Design the right front arm of a folding camera drone. It carries a rotor motor 78.1 mm from a vertical hinge and folds 108° rearward. Heights are from the frame's hinge seat. The hinge has a 3 mm pin with its head 0.3 proud, a 6 mm spring, and a follower with two 1.6 mm keys reaching 3.9 mm from the axis; a cam plate covers it at 11.0. Frame flanks 3.6 mm either side of the arm's centreline stop it, in a slot 11 high.

The motor's 15 mm flange seats at 8.5, with a 7 mm pilot and three M1.6 threads on an 11 mm circle, the outermost turned 30° toward the nose. Opposite that thread, 5.4 mm from the motor's axis, its wires leave by a 2.5 mm hole; its 17.4 mm bell turns from 3.4 above the flange's seat. Open, the arm points 30° ahead of abeam; the rotor leans 4.1° outward and 3.5° back. A separate leg closes the arm below a seam rising from 2.8 to 4.5, and brings 30 N upward at 80.5 mm. A 1.4 mm wire bundle and a 0.8 mm coaxial lead run to the hinge. 100,000 a year.

The landing load decides the root and the mass decides everything else, so this is a thin box in moulded PA6-GF30, open below where the leg closes it. The beam is 7.8 mm wide with 0.9 mm walls.

The root is only 7.8 mm high and also has to pass the wires. They leave through a groove on one side, and the other side stays solid. At the root screw, 13 mm out, the moment is 30 x 67.5 = 2,025 N mm; on about 43 mm³ that is 47 MPa.

The knuckle is 10 mm across. Its 6.5 mm bore clears the spring, two keyways hold the follower, and a 1.1 mm floor takes the spring's thrust. Beyond the slot the beam steps up to gain height.

The pod is 18.8 mm across with walls of about 1.1 mm. Its 1.2 mm floor leans with the rotor, so the motor needs no wedge. Bosses at the root, before the pod and at its outer rim take the leg's three screws.

The model, in build123d:

```python
"""Front arm right. x runs from the hinge's axis to the motor; the frame's hinge seat, from which the brief counts heights, is at z = 34.5."""

import math
from functools import cache
from build123d import *

DRAFT = 0.6
BOSS_DRAFT = 1.0
SHUT_OFF, INSIDE_ROUND = 3.0, 0.5  # the lean of an opening where a mould's halves shut on each other, and the radius where two walls meet inside
PILOT = 1.25
CLEAR = 1.8
BOSS = 3.4
UP = (0, 0, 1)
DOWN = (0, 0, -1)
FRONT = dict(pivot=(23, -14.5), open=-29.8, fold=108, length=78.1, seat=34.5, up=1, pod=46.0, pod_low=35.8, lean=(-3.5, 4.1), neck=(34.8, 45.1), step=14.5, start=9.5, cable=1, twist=-30,
             top=(47.4, 48.0), split=(37.3, 39.0), cover=1.8, foot=((6.6, 12.4, 1.7, 0.6), (4.4, 10.0, 2.4, 1.3)))
NECK_HALF, ARM_HALF, ARM_WALL, ARM_ROUND, FLARE, FLARE_HALF, CHANNEL_START = 3.6, 3.9, 0.9, 2.2, 17, 7.0, 10.4
ROOT_SCREW, POD_SCREW, LEG_SCREW = (13, 0.8), 11.5, (6.85, 0.9)
PIP = (12.8, 1.6, 0.35)  # the dot on the arm beside its pod: distance from the motor, diameter, height
POD_D, POD_BORE, POD_FLOOR, POD_PILOT = 18.8, 16.4, 1.2, 7.4
KNUCKLE_D = 10.0
KNUCKLE_BORE = 6.6
KNUCKLE_FLOOR = 1.4
CAM_PLATE = 11.0
KEY_WIDE = 1.6
KEY_REACH = 3.9
PIN_D = 3.0
PIN_PROUD = 0.3
BASE_LOW = -3.0
BASE_CIRCLE, BASE_ANGLES, LEAD_HOLE = 11.0, (0, 120, 240), (-5.4, 2.5)


def spot(axis, u, v, w):
    return Vector({"z": (u, v, w), "y": (u, w, v), "x": (w, u, v)}[axis])


def mirrored(half):
    """A whole outline from its half at +x."""
    return [*half, *((-p[0], *p[1:]) for p in half[::-1] if p[0])]


def rectangle(u0, u1, v0, v1, r=0):
    return [(u0, v0, r), (u1, v0, r), (u1, v1, r), (u0, v1, r)]


def outline(corners, w, inset=0.0, axis="z"):
    """A closed wire through corners (u, v, radius), moved inward by inset, at w along the axis."""
    flat = [Vector(p[0], p[1]) for p in corners]
    sense = math.copysign(1, sum(a.cross(b).Z for a, b in zip(flat, flat[1:] + flat[:1])))
    bends = []
    for k, p in enumerate(flat):
        a, b = (p - flat[k - 1]).normalized(), (flat[(k + 1) % len(flat)] - p).normalized()
        p += Vector(-a.Y - b.Y, a.X + b.X) * (sense * inset / (1 + a.dot(b)))
        r, turn = corners[k][2] if len(corners[k]) > 2 else 0, math.atan2(a.cross(b).Z, a.dot(b))
        r = r and max(r - inset * sense * math.copysign(1, turn), 0.2)
        leg = r * math.tan(abs(turn) / 2)
        bends.append([p - a * leg, p + (b - a).normalized() * (r / math.cos(turn / 2) - r), p + b * leg] if r else [p])
    bends = [[spot(axis, p.X, p.Y, w) for p in bend] for bend in bends]
    edges = []
    for bend, following in zip(bends, bends[1:] + bends[:1]):
        edges += [Edge.make_three_point_arc(*bend)] if len(bend) > 1 else []
        edges += [Edge.make_line(bend[-1], following[0])] if (bend[-1] - following[0]).length > 1e-6 else []
    return Wire(edges)


def pad(corners, w0, w1, draft=DRAFT, axis="z", inset=0.0):
    """The outline extruded from w0 to w1; it narrows toward w1 by the draft."""
    if not draft:
        return Solid.extrude(Face(outline(corners, w0, inset, axis)), spot(axis, 0, 0, w1 - w0))
    return Solid.make_loft([outline(corners, w0, inset, axis), outline(corners, w1, inset + abs(w1 - w0) * math.tan(math.radians(draft)), axis)], ruled=True)


def block(x0, x1, y0, y1, z0, z1):
    return pad(rectangle(x0, x1, y0, y1), z0, z1, 0)


def post(at, d, w0, w1, draft=0.0, axis="z"):
    """A round boss or hole from w0 to w1; it narrows toward w1 by the draft."""
    base, high = Plane(spot(axis, *at, w0), z_dir=spot(axis, 0, 0, w1 - w0)), abs(w1 - w0)
    return Solid.make_cone(d / 2, d / 2 - high * math.tan(math.radians(draft)), high, base) if draft else Solid.make_cylinder(d / 2, high, base)


def pilot(at, mouth, end, axis="z"):
    """The cored hole for a thread-forming screw."""
    return post(at, PILOT + 0.1, mouth, end, BOSS_DRAFT, axis)


def rounded(room, way, slope=0.5):
    """A room whose floor, the faces that look toward way, runs into its walls with a radius."""
    floor = room.faces().filter_by(lambda face: face.normal_at().dot(Vector(way)) > slope)
    walls = room.faces().filter_by(lambda face: abs(face.normal_at().dot(Vector(way))) < slope)
    return room.fillet(INSIDE_ROUND, [edge for edge in floor.edges() if edge in walls.edges()])


def cut(*tools):
    add(list(tools), mode=Mode.SUBTRACT)


def polar(r, angle, about=(0, 0)):
    return about[0] + r * math.cos(math.radians(angle)), about[1] + r * math.sin(math.radians(angle))


def arm_place(arm, side):
    return Pos(side * arm["pivot"][0], arm["pivot"][1]) * Rot(0, 0, arm["open"] if side > 0 else 180 - arm["open"])


def motor_heading(arm, side):
    """A front motor is twisted in its pod, to leave room for the leg's screw."""
    angle = arm["open"] + arm["twist"]
    return angle if side > 0 else 180 - angle


def motor_place(arm, side):
    """The pod's rim; the rotor leans a little outward and back."""
    x, y = polar(arm["length"], arm["open"], arm["pivot"])
    return Pos(side * x, y, arm["pod"]) * Rot(arm["lean"][0], side * arm["lean"][1], 0) * Rot(0, 0, motor_heading(arm, side))


def seam_at(arm, x):
    a, b = arm["split"]
    return a + (b - a) * min((x - arm["start"]) / (arm["length"] - 14 - arm["start"]), 1)


def beam_at(arm, x):
    """Half width and top of the beam, which flares and dips into the pod."""
    a, b = arm["top"]
    flare = max(x - arm["length"] + FLARE, 0)
    dip = min(flare / 8, 1)
    top = a + (b - a) * (x - arm["step"]) / (arm["length"] - FLARE - arm["step"])
    return ARM_HALF + (FLARE_HALF - ARM_HALF) * (flare / (FLARE - 5.2)) ** 2, top + (arm["pod"] - 0.8 - top) * dip * dip * (3 - 2 * dip)


def beam(arm, x0, x1, depth=0.0, way=1):
    """The arm's beam (way 1) or its cover (way -1), at a depth under the skin; it runs on past their seam."""
    def section(x):
        half, top = beam_at(arm, x)
        seam = seam_at(arm, x)
        if way < 0:
            return outline(mirrored([(half - depth + 0.06, seam + 1 + depth), (half - depth - 0.15, seam - arm["cover"] + depth, 1.5 - depth)]), x, axis="x")
        if depth:
            top = min(top, arm["neck"][1] + max(x - arm["step"] - 2.5, 0) * 0.6 + 9 * (arm["step"] < CHANNEL_START))
        return outline(mirrored([(half - depth + 0.03, seam - 1 - depth), (half - depth - 0.25, top - depth, ARM_ROUND - depth)]), x, axis="x")
    return Solid.make_loft([section(x0 + (x1 - x0) * k / 21) for k in range(22)])


def under_arm(arm, x0=None):
    """All that lies under the seam between an arm and its cover."""
    x0, x1 = x0 or arm["start"], arm["length"] - 14
    return pad([(x0, seam_at(arm, x0)), (x1, arm["split"][1]), (120, arm["split"][1]), (120, -20), (x0, -20)], -30, 30, 0, "y")


def cover_screws(arm):
    return [(ROOT_SCREW[0], -arm["cable"] * ROOT_SCREW[1]), (arm["length"] - POD_SCREW, 0)]


def seat_of(arm):
    return arm_place(arm, 1).inverse() * motor_place(arm, 1)


def knuckle_bore(arm):
    """The hinge's bore with two keyways, open toward the cam."""
    floor, mouth = (arm["seat"] + arm["up"] * h for h in (KNUCKLE_FLOOR, CAM_PLATE + 1))
    keys = pad(rectangle(-KEY_WIDE / 2 - 0.05, KEY_WIDE / 2 + 0.05, -KEY_REACH - 0.05, KEY_REACH + 0.05), floor, mouth, -0.5)
    return post((0, 0), KNUCKLE_BORE - 0.1, floor, mouth, -0.5) + keys


def pod_rooms(arm):
    """The motor's cup above the pod's leaning floor, and the room for its screws below."""
    at, seat = (arm["length"], 0), seat_of(arm)
    cup = post(at, POD_BORE, arm["pod"] + 2, arm["pod"] - 5, DRAFT) & seat * block(-20, 20, -20, 20, BASE_LOW, 9)
    room = post(at, POD_BORE + 0.2, arm["split"][1] - 1, arm["pod"], DRAFT) & seat * block(-20, 20, -20, 20, -20, BASE_LOW - POD_FLOOR)
    return rounded(cup, DOWN), rounded(room, UP)


def mid_wall(arm):
    return beam(arm, CHANNEL_START - 0.3, arm["length"] - 9.3, ARM_WALL / 2)


def cable_ways(arm):
    """The notch from the pod into the wire channel, and the groove by which the cable leaves it beside the neck; the beam's side wall stays whole."""
    (low, high), side = arm["neck"], arm["cable"]

    def section(z):
        """The groove's mouth narrows upward more than its walls do."""
        lean, draft = ((z - low + 1) * math.tan(math.radians(angle)) for angle in (SHUT_OFF, DRAFT))
        flank, reach = arm["start"] - 0.2 - lean, 3 - lean
        plan = [(3 + lean, 1.2), (CHANNEL_START + 1.4, 1.2), (CHANNEL_START + 1.4, 2.9), (flank, 2.9, 0.8), (flank - reach / 3, 2.9 + reach), (3 + lean, 2.9 + reach)]
        return outline([(x, side * y, *r) for x, y, *r in plan], z, draft)
    groove = Solid.make_loft([section(low - 1), section(high - 1.1)], ruled=True) - post((0, 0), KNUCKLE_D - 0.3, low - 1, high, -DRAFT)
    return [pad(rectangle(arm["length"] - 11, arm["length"] - 6, -3.4, 3.4), arm["split"][1] - 1, arm["pod"] - 4.8), groove]


def arm_of(arm):
    at, seat, (low, high) = (arm["length"], 0), seat_of(arm), arm["neck"]
    ends = sorted(arm["seat"] + arm["up"] * h for h in (PIN_PROUD, CAM_PLATE - 0.3))
    knuckle = post((0, 0), KNUCKLE_D + 0.1, *ends, 0.5)
    with BuildPart() as part:
        add(beam(arm, arm["step"], arm["length"] - 5.2))
        add(pad(mirrored([(NECK_HALF, low), (NECK_HALF - 0.1, high, 0.8)]), 0, arm["step"] + 0.8, 0, "x"))
        if arm["step"] > CHANNEL_START:
            add(pad(mirrored([(ARM_HALF - 0.04, low + 1), (NECK_HALF + 0.02, high, 0.8)]), arm["start"] + 0.1, arm["step"] + 0.8, 0, "x"))
        add([knuckle, post(at, POD_D, arm["split"][1] - 1, arm["pod"] + 2, 1.0)])
        cut(under_arm(arm), seat * post((0, 0), POD_D + 0.3, 0, 6))
        # wire channel and the rooms of the pod
        cut(beam(arm, CHANNEL_START, arm["length"] - 9.7, ARM_WALL), *pod_rooms(arm))
        cut(*cable_ways(arm))
        # the root stays solid beside the cable's groove, where a landing bends the arm most
        web = rectangle(CHANNEL_START - 1, ROOT_SCREW[0] + 1.2, *sorted((arm["cable"] * 0.8, -arm["cable"] * 6)))
        add(pad(web, max(seam_at(arm, x) for x, *_ in web) + 0.3, 50, -DRAFT) & mid_wall(arm))
        # bosses for the cover's screws, the hinge's bore, holes in the pod's floor
        add([post((x, y), BOSS, seam_at(arm, x) + 0.2, 50, -BOSS_DRAFT) & mid_wall(arm) for x, y in cover_screws(arm)])
        cut(knuckle_bore(arm) + post((0, 0), PIN_D + 0.15, 0, 60), *(pilot((x, y), seam_at(arm, x), seam_at(arm, x) + 4.8) for x, y in cover_screws(arm)))
        x = arm["length"] - PIP[0]
        add(post((x, 0), PIP[1] + 0.5, beam_at(arm, x)[1] - 0.4, beam_at(arm, x)[1] + PIP[2], 25))
        if arm is FRONT:  # a third screw holds the leg at the pod's outer rim
            outer, seam = (arm["length"] + LEG_SCREW[0], 0), arm["split"][1]
            add(post(outer, BOSS, seam + 0.2, arm["pod"], -BOSS_DRAFT) & seat * block(-20, 20, -20, 20, -20, BASE_LOW - POD_FLOOR / 2))
            cut(pilot(outer, seam, arm["pod"] - 3))
        floor_holes = [(0, 0, POD_PILOT), (LEAD_HOLE[0], 0, LEAD_HOLE[1] - 0.1), *((*polar(BASE_CIRCLE / 2, a), CLEAR + 0.1) for a in BASE_ANGLES)]
        centres = [((seat * Pos(x, y, BASE_LOW - POD_FLOOR / 2)).position, d) for x, y, d in floor_holes]
        cut(*(post((c.X, c.Y), d, c.Z - 1.2, c.Z + 1.2) for c, d in centres))
    return part.part


@cache
def make_front_arm_left():
    return arm_of(FRONT)


result = mirror(make_front_arm_left(), Plane.XZ)
```
